A drive pinion, 120.6 mm over its tips and 30 mm wide, turns about a vertical axis below a flat steel plate. Its teeth lie between 11 and 41 mm under the plate. Fingers and loose leads must be kept away from it on the two sides that face along the track; you are designing the piece for one side, and it is used on both.

From the pinion's axis, M6 threads in the plate lie 83 mm along the track, one 18 mm toward the rack and one 34 mm away from it. The rack's teeth begin 54 mm from the axis. The reducer's housing starts 43 mm below the plate and ends 55 mm from the axis each way along the track; on one side a round neck goes on from there to the motor, its top 48 mm below the plate. Expect oil and paint mist; there is no load beyond a push by hand. We use 80 a year.

A small angle bracket covers the side of the pinion and screws up against the plate. It is laser-cut from 3 mm S235, folded once, closed below with a welded strip and zinc plated against the damp and mist.

The upright leg stands 64 mm from the axis, 3.7 mm outside the tooth tips: close, and still clear of the teeth. It hangs 43 mm down, 2 mm past the teeth. The leg alone wouldn't keep a finger out: the housing ends 9 mm behind it, and a fingertip pushed in under the leg would touch the teeth. A longer leg is no cure: ISO 13857 asks for 80 mm between a 9 mm slot and the teeth, and the reducer's neck lies only 7 mm below them. So a strip 9 mm wide, 3 mm thick and as long as the guard is welded across the leg's lower edge before plating, flush with the leg's outer face and reaching in under the teeth. The strip lies 2 mm below the teeth and 2 mm above the neck, and leaves a 3 mm slot beside the housing. The slot's mouth is 5 mm below the teeth, where a slot of up to 4 mm needs 2 mm.

Length is 116 mm, centred 8 mm away from the rack. That puts its near end 50 mm from the axis, about 4 mm short of the rack's teeth. The 30 mm foot points away from the pinion, so the screws can be reached from below. Its two 6.6 mm holes are 52 mm apart and symmetrical, and the same piece turned round fits the other side.

The part in FreeCAD (millimetres):

```python
"""Pinion guard.

The origin lies on the plate's underside, 64 from the pinion's axis along the track and 8 from it away from the rack.
y points away from the pinion, and z up.
"""

import math
import FreeCAD as App
import Part
from FreeCAD import Vector

CLEAR = {4: 4.5, 6: 6.6, 8: 9, 10: 11, 12: 13.5, 16: 17.5, 20: 22}  # ISO 273
SHEET_T = 3
SIDES = (-1, 1)
GUARD_L = 116
GUARD_H = 43
GUARD_LIP = 9  # width of the strip under the leg, which keeps fingers from the teeth
GUARD_FOOT = 30
GUARD_HOLES = [(s * 26, 19) for s in SIDES]


def angle_section(leg_x, leg_y, t, r):
    """A bent angle with its outer corner at the origin; the legs' signs give their directions."""
    tx, ty = math.copysign(t, leg_x), math.copysign(t, leg_y)
    cx, cy = math.copysign(r + t, leg_x), math.copysign(r + t, leg_y)  # centre of the bend

    def point(x, y):
        return Vector(0, x, y)

    def bend_middle(radius):
        d = radius * math.sqrt(0.5)
        return point(cx - math.copysign(d, leg_x), cy - math.copysign(d, leg_y))

    edges = [
        Part.Arc(point(0, cy), bend_middle(r + t), point(cx, 0)).toShape(),
        Part.LineSegment(point(cx, 0), point(leg_x, 0)).toShape(),
        Part.LineSegment(point(leg_x, 0), point(leg_x, ty)).toShape(),
        Part.LineSegment(point(leg_x, ty), point(cx, ty)).toShape(),
        Part.Arc(point(cx, ty), bend_middle(r), point(tx, cy)).toShape(),
        Part.LineSegment(point(tx, cy), point(tx, leg_y)).toShape(),
        Part.LineSegment(point(tx, leg_y), point(0, leg_y)).toShape(),
        Part.LineSegment(point(0, leg_y), point(0, cy)).toShape(),
    ]
    return Part.Face(Part.Wire(edges))


section = angle_section(GUARD_FOOT, -GUARD_H, SHEET_T, SHEET_T)
guard = section.translated(Vector(-GUARD_L / 2, 0, 0)).extrude(Vector(GUARD_L, 0, 0))

# the strip, welded on flush with the leg's outer face
strip = Part.makeBox(
    GUARD_L, GUARD_LIP, SHEET_T,
    Vector(-GUARD_L / 2, SHEET_T - GUARD_LIP, -GUARD_H - SHEET_T),
)
guard = guard.fuse(strip).removeSplitter()

for x, y in GUARD_HOLES:
    guard = guard.cut(Part.makeCylinder(CLEAR[6] / 2, SHEET_T, Vector(x, y, -SHEET_T)))

result = guard
Part.show(result)
```
